A pipetting head's cable chain, 24 mm wide, 15 mm high and 85 g, needs a support that travels with the gantry's beam, 150 a year. Two pillars with M5 threads, 716 mm apart, reach forward from the beam, and from the midpoint between their ends the chain's underside lies 11 mm down and its centreline 21 mm back; its fixed end, with two M3 screws 8 mm apart, is 10 mm right of the middle, from where it rolls out to 356 mm left, while loose cables arrive from the right-hand pillar and need tying down. Black covers sweep past underneath with their tops 18 mm below the pillars' axes, the head's mast passes 62 mm behind the pillars' ends, and side panels stand 746 mm apart.

The support spans 716 mm with just 7 mm between the chain's underside and the covers, so it needs stiffness without depth below. A flat 38 x 2 mm steel strip with the chain weighs 5.1 N and would sag 5 x 5.1 x 716³ / (384 x 210,000 x 25) = 4.6 mm, almost all of the 5 mm left under it.

One fold cures that. The sheet, 2 mm DC01, is laser-cut and bent up along the front into a 26 mm lip. The lip also takes the two pillar screws and keeps the chain from sliding off forward. 

At 732 mm long, the trough holds the chain's bend with 10 mm to spare at full travel. The chain uses the left half; three M3 threads in the right half hold ties for the incoming cables. All threads are cut straight into the sheet, since nuts below would take up half of the covers' clearance.

The part in FreeCAD (millimetres):

```python
"""Chain trough. The midpoint between the pillars' ends lies at (0, -52, 511); X runs to the right, Y to the back and Z up from the bench."""

import math
import FreeCAD as App
import Part
from FreeCAD import Vector


def row(pitch, count=2, middle=0):
    return [middle + pitch * (k - (count - 1) / 2) for k in range(count)]


BRACKET_T = 2
TIE_ARM = 9
CHAIN_END = 20
BEAM_X = row(732)
BEAM_Y = (58, 78)
ARM_L = 110
TROUGH_TOP = 500
X_CHAIN_Y = -31
ARMS = [Vector(x, BEAM_Y[0], 511) for x in row(716)]
ACROSS = App.Rotation(Vector(0, 0, 1), 90)  # a tie mount leads its wires along y unless it is turned
TROUGH_TIES = [Vector(x, X_CHAIN_Y, TROUGH_TOP) for x in (300, 166, 32)]
CLEARANCE = {5: 5.5}


def folded(inside, thickness, x0, width):
    """Sheet bent from an upright wall into a floor, the metal outside the line of corners."""
    (y0, z1), (_, z0), (y1, _) = inside
    r = thickness
    outer = r + thickness
    yc, zc = y0 + r, z0 + r
    c = math.sqrt(0.5)

    def p(y, z):
        return Vector(x0, y, z)

    edges = [
        Part.LineSegment(p(y0, z1), p(y0, zc)),
        Part.Arc(p(y0, zc), p(yc - r * c, zc - r * c), p(yc, z0)),
        Part.LineSegment(p(yc, z0), p(y1, z0)),
        Part.LineSegment(p(y1, z0), p(y1, z0 - thickness)),
        Part.LineSegment(p(y1, z0 - thickness), p(yc, z0 - thickness)),
        Part.Arc(p(yc, z0 - thickness), p(yc - outer * c, zc - outer * c), p(y0 - thickness, zc)),
        Part.LineSegment(p(y0 - thickness, zc), p(y0 - thickness, z1)),
        Part.LineSegment(p(y0 - thickness, z1), p(y0, z1)),
    ]
    profile = Part.Wire([e.toShape() for e in edges])
    return Part.Face(profile).extrude(Vector(width, 0, 0))


front = BEAM_Y[0] - ARM_L
trough = folded(
    [(front, TROUGH_TOP + 24), (front, TROUGH_TOP), (front + 36, TROUGH_TOP)],
    BRACKET_T, BEAM_X[0], BEAM_X[1] - BEAM_X[0],
)

# Trough screws, M5 clearance through the wall
holes = [
    Part.makeCylinder(CLEARANCE[5] / 2, BRACKET_T, p + Vector(0, -ARM_L, 0), Vector(0, -1, 0))
    for p in ARMS
]
# Chain screws, M3 tapped through the floor
holes += [
    Part.makeCylinder(3 / 2, 5, Vector(CHAIN_END / 2, y, TROUGH_TOP), Vector(0, 0, -1))
    for y in row(8, 2, X_CHAIN_Y)
]
# Mount screws, M3 tapped through the floor
holes += [
    Part.makeCylinder(3 / 2, 6, p + ACROSS.multVec(Vector(TIE_ARM, 0, 0)), Vector(0, 0, -1))
    for p in TROUGH_TIES
]

result = trough.cut(holes)
Part.show(result)
```
